Ten of these per pole, stacked at 8 mm pitch, must draw in, split and cool the arc of a 480 V breaker that opens up to 50 kA. Three poles and 1000 breakers make 30,000 a year. Measure from the stack's entry edge and its centre line. Two insulating cheeks, 3 mm thick and 104 mm apart inside, hold the stack; each has slots 15.8 x 2.2 mm centred 29 and 61 mm behind the entry. A pair of moving contacts, 6 mm wide together, swings along the centre line and reaches up to 28 mm into the stack. The cheeks are 76 mm deep. Apart from a runner at the stack's foot, nothing else ties the cheeks together.

The plate must be magnetic to pull the arc in, so it's mild steel, 2 mm thick, which leaves 6 mm between neighbours for the gas. Nickel plating keeps it from rusting. At 30,000 a year one blanking die pays.

A notch opens 84 mm wide at the entry, narrows to 18 mm at 22 mm depth and to 8 mm at its end, 42 mm in. Steel on both sides draws the arc toward the narrow end. Where the contacts reach deepest, 28 mm in, about 4.5 mm remain free on each side of them.

The plate is 104 mm wide and 74 mm deep. Two tabs a side, 14 mm wide, pass through the cheeks' slots and stand out by 2 mm. Their ends are spread to 17 mm, wider than the slot, so the plates themselves lock the stack without screws.

The part in OpenSCAD (millimetres):

```openscad
// Arc plate. Its y counts from the breaker's middle: the stack's entry edge lies at y = 76, and x = 0 is the centre line.

$fn = 96;

LAMINATE_T = 3;
CHUTE_HALF = 52;
CHUTE_Y = 76;
CHUTE_L = 74;
ARC_PLATE_T = 2;
TAB_YS = [105, 137];
TAB_W = 14;

staked = true;  // as fitted; the die cuts the plate with false, and its straight tabs are staked once they are through the cheeks

function reversed(list) = [for (i = [len(list) - 1 : -1 : 0]) list[i]];
function xy(corner) = [corner[0], corner[1]];
function unit(v) = v / norm(v);

// The arc that rounds corner p, between its neighbours a and b.
function rounded(a, p, b, r) =
    let (
        u = unit(a - p),
        v = unit(b - p),
        half_angle = acos(u * v) / 2,
        centre = p + unit(u + v) * r / sin(half_angle),
        first = p + u * r / tan(half_angle) - centre,
        start = atan2(first[1], first[0]),
        turn = sign(u[1] * v[0] - u[0] * v[1]) * (180 - 2 * half_angle),
        steps = max(2, ceil($fn * abs(turn) / 360))
    )
    [for (i = [0 : steps])
        let (angle = start + turn * i / steps)
        centre + r * [cos(angle), sin(angle)]];

// A polygon; a corner's third number is its radius.
module outline(corners) {
    n = len(corners);
    polygon([
        for (i = [0 : n - 1])
            let (corner = corners[i])
            each (corner[2]
                ? rounded(xy(corners[(i + n - 1) % n]), xy(corner), xy(corners[(i + 1) % n]), corner[2])
                : [xy(corner)])
    ]);
}

// One side of a tab as [along, across]: straight, or staked over what it grips.
function tab_side(root, grip, staked) =
    let (out = root + grip, side = TAB_W / 2, spread = side + 1.5)
    concat(
        [[root, side]],
        staked ? [[out, side], [out, spread], [out + 2, spread]]
               : [[out + 2 * spread / side, side]]
    );

// The right edge of a plate in the chute, with two tabs through the cheek.
function tabbed_edge(start, end, staked) =
    let (half = tab_side(CHUTE_HALF, LAMINATE_T, staked))
    concat(
        [[CHUTE_HALF, start]],
        [for (y = TAB_YS) each concat(
            [for (p = half) [p[0], y - p[1]]],
            [for (p = reversed(half)) [p[0], y + p[1]]]
        )],
        [[CHUTE_HALF, end]]
    );

half = concat(
    [[4, CHUTE_Y + 42, 3], [9, CHUTE_Y + 22, 5], [42, CHUTE_Y, 2]],
    tabbed_edge(CHUTE_Y, CHUTE_Y + CHUTE_L, staked)
);

linear_extrude(ARC_PLATE_T)
    outline(concat(half, [for (c = reversed(half)) [-c[0], c[1], c[2]]]));
```
